- Closes the upper rear edge of a cleaning robot's body, and glows blue so that people see it from behind.
- Datum: the line where the flat top face and the flat rear face would meet at a right angle.
- Sides: camera pods leave 360 mm between them.
- Below: a 3 mm moulded frame ends 81 mm under the datum. The joint must be watertight. A trimmed gate mark stands slightly proud at the middle of that edge. Seen from behind, 137 mm to the right of the middle, a groove for the suction hose, about 45 mm wide and 27 mm deep, runs up through the edge and is open at its top.
- Ahead: the top rails end 71 mm in front of the datum.
- Above: a 336 mm wide collar stands on the top face, its rear wall 6 mm ahead of the datum.
- Inside: an LED strip, 280 mm long and 3 W, lies 66 mm ahead of the datum and about 14 mm below the top face.
- Wiped with detergent; 1,000 a year.

Light has to pass and hands will knock it, so I mould it in tinted polycarbonate, 3 mm thick to match the frame it is bonded to.

It is an angle 359 mm long: 70 mm of top and 81 mm of rear, with a 6 mm radius on the outer corner, so that the top is flat as far as the collar's rear wall, 6 mm ahead of the datum. With a radius of 16 mm the round would already have dropped there by 16 - √(16² - 10²) = 3.5 mm, and water could splash in through the slot. Triangular end walls close it towards the pods and stiffen the long edge. The inside corners are rounded by 1.5 mm, because sharp ones start cracks in polycarbonate.

In the mould it lies with its corner up. Both large faces then slope steeply to the pull and need no draft of their own, and only the end walls lean by 1 degree.

The lower edge stands on the frame, and glue along the 3 mm walls seals it everywhere but over the hose groove. In its middle a pocket 16 mm wide and 0.8 mm deep clears the gate mark, and fills with glue.

Over the groove the lens has nothing to stand on, and with the frame as it is the joint is not watertight there: behind the lens a hole of about 45 x 24 mm leads up into the body. I therefore ask the frame's designer for a roof 3 mm thick across the top of the groove, flush with the frame's edge and rear face. The lens's lower edge runs straight across it, so that the glue runs on without a break. The frame must get this roof before the two are made.

The part in FreeCAD (millimetres):

```python
"""Tail lens. x runs across the robot, y to the rear and z up; the brief's datum is the line y = 196, z = 802."""

import math
import FreeCAD as App
import Part
from FreeCAD import Vector

wall = 3
inside_r = 1.5  # where the end walls meet the top and the rear; their outside edges stay sharp
gap = 0.6  # a cover stands back so far from its seam with the next
rear_y = 196
top_z = 802
tail_y, tail_z = 126, 721
frame_x = 180


def tail_form(t=0):
    # the top is flat as far as the collar's rear wall
    form = Part.makeBox(400, rear_y - 100 - 2 * t, top_z - 690 - 2 * t, Vector(-200, 100 + t, 690 + t))
    corner = [e for e in form.Edges
              if abs(e.CenterOfMass.y - (rear_y - t)) < 1e-4 and abs(e.CenterOfMass.z - (top_z - t)) < 1e-4]
    form = form.makeFillet(6 - t, corner)

    # the end walls lean inward by 1 degree along the normal of the tail plane
    normal = Vector(0, top_z - tail_z - gap, rear_y - tail_y).normalize()
    down = normal.cross(Vector(1, 0, 0))
    start = Vector(0, tail_y, top_z) - normal * 5 - down * 100
    half = frame_x - gap - t
    far_half = half - 70 * math.tan(math.radians(1))
    points = [
        start + Vector(-half, 0, 0),
        start + Vector(half, 0, 0),
        start + normal * 70 + Vector(far_half, 0, 0),
        start + normal * 70 + Vector(-far_half, 0, 0),
    ]
    ends = Part.Face(Part.makePolygon(points + points[:1])).extrude(down * 300)
    return form.common(ends)


def tail_trim():
    corners = [(tail_y, 850), (tail_y, top_z - 4), (rear_y - 4, tail_z), (250, tail_z), (250, 600), (0, 600), (0, 850)]
    points = [Vector(-250, y, z) for y, z in corners]
    return Part.Face(Part.makePolygon(points + points[:1])).extrude(Vector(500, 0, 0))


def inside_corners(part):
    """The edges along which the end walls meet the top and the rear on the inside."""
    end_x = frame_x - gap - wall
    return [
        e for e in part.Edges
        if end_x - 1.4 < abs(e.CenterOfMass.x) < end_x + 0.1
        and all(abs(v.Y - (rear_y - wall)) < 1e-3 or abs(v.Z - (top_z - wall)) < 1e-3 for v in e.Vertexes)
    ]


lens = tail_form().cut(tail_form(wall)).cut(tail_trim()).Solids[0]
lens = lens.makeFillet(inside_r, inside_corners(lens))
lens = lens.cut(Part.makeBox(16, 7, 0.8, Vector(-8, rear_y - 6, tail_z)))  # a pocket for the rear frame's gate, which the glue fills

result = lens
Part.show(result)
```
